While a breaker's closing springs are being charged, a one-way clutch on a pinion shaft keeps them from running back. This part holds the clutch in the right side plate and passes its torque on.

1. Clutch: drawn cup with rollers, 14 x 20 x 26 mm, pressed in. It also supports the shaft's end.
2. Plate: 5 mm thick, 23.5 mm bore.
3. The shaft has a 22 mm shoulder, 12.7 mm inside the plate's inner face. It needs an end stop there with 0.2 mm play.
4. A motor of 59 mm diameter passes parallel to the shaft, 51 mm from axis to axis.
5. Torque to hold: 61 N m at the large gear x 12/75 teeth = 9.8 N m, without slipping in the plate. Radial load: about 0.3 kN.
6. Indoors, -25 to +40 °C; 1,500 a year.

A drawn clutch cup is thin and would spread under its rollers, so it needs a stiff steel seat over its full 26 mm. The housing is turned from C45, nickel-plated, and is exactly that long.

The whole torque has to pass into 5 mm of plate: 9.8 N m / 11.8 mm = 830 N round the seat. The body is therefore knurled there and made 0.06 mm larger than the 23.5 mm bore, so that it bites. Pressing it in distorts the bore, which is honed afterwards to just under 20 mm.

A collar of 25 mm diameter reaches 12.5 mm into the mechanism. Its step sets the depth in the plate, and its end face stops the shaft's shoulder. The plate then grips the housing 2 mm from the clutch's middle, so the shaft's load barely tilts it.

The walls are 2.5 mm in the collar and 1.8 mm in the body. The motor's casing passes 9 mm away.

CAD program (build123d, mm):

```python
"""Backstop housing, along x from the collar's inner end; the plate's inner face lies at x = 12.5.

INNER (that face) and BACKSTOP_X (the collar's end) are counted from the middle of the mechanism.
"""

from build123d import *

PRESS = 0.03  # on a pressed seat
CUP_FIT = 0.015  # off the bore that takes a drawn cup: within N6, which is 0.011 to 0.024 under 20 mm
LEAD_IN, EDGE = 0.5, 0.3  # chamfers on the housing's outer ends, and at the mouths of its bore
BACKSTOP = (14, 20, 26)  # HFL1426
INNER = 47.5
BACKSTOP_X, BACKSTOP_SEAT, BACKSTOP_COLLAR = 35, 23.5, 25


def stepped(start, *steps, hole=0, lead_in=LEAD_IN):
    """Half the section of a turned piece on the x axis; a step is its diameter and the x at which it ends."""
    corners, x = [(start, hole / 2)], start
    for d, end in steps:
        corners += [(x, d / 2), (end, d / 2)]
        x = end
    with BuildSketch() as section:
        Polygon((x, hole / 2), *dict.fromkeys(corners[::-1]), align=None)
        if lead_in:
            chamfer([section.vertices().group_by(Axis.X)[k].sort_by(Axis.Y)[-1] for k in (0, -1)], lead_in)
        if lead_in and hole:
            chamfer(section.vertices().group_by(Axis.Y)[0], EDGE)
    return section.sketch


with BuildPart() as housing:
    revolve(stepped(0, (BACKSTOP_COLLAR, INNER - BACKSTOP_X), (BACKSTOP_SEAT + 2 * PRESS, BACKSTOP[2]), hole=BACKSTOP[1] - CUP_FIT), Axis.X)  # knurled in the plate

result = housing.part
```
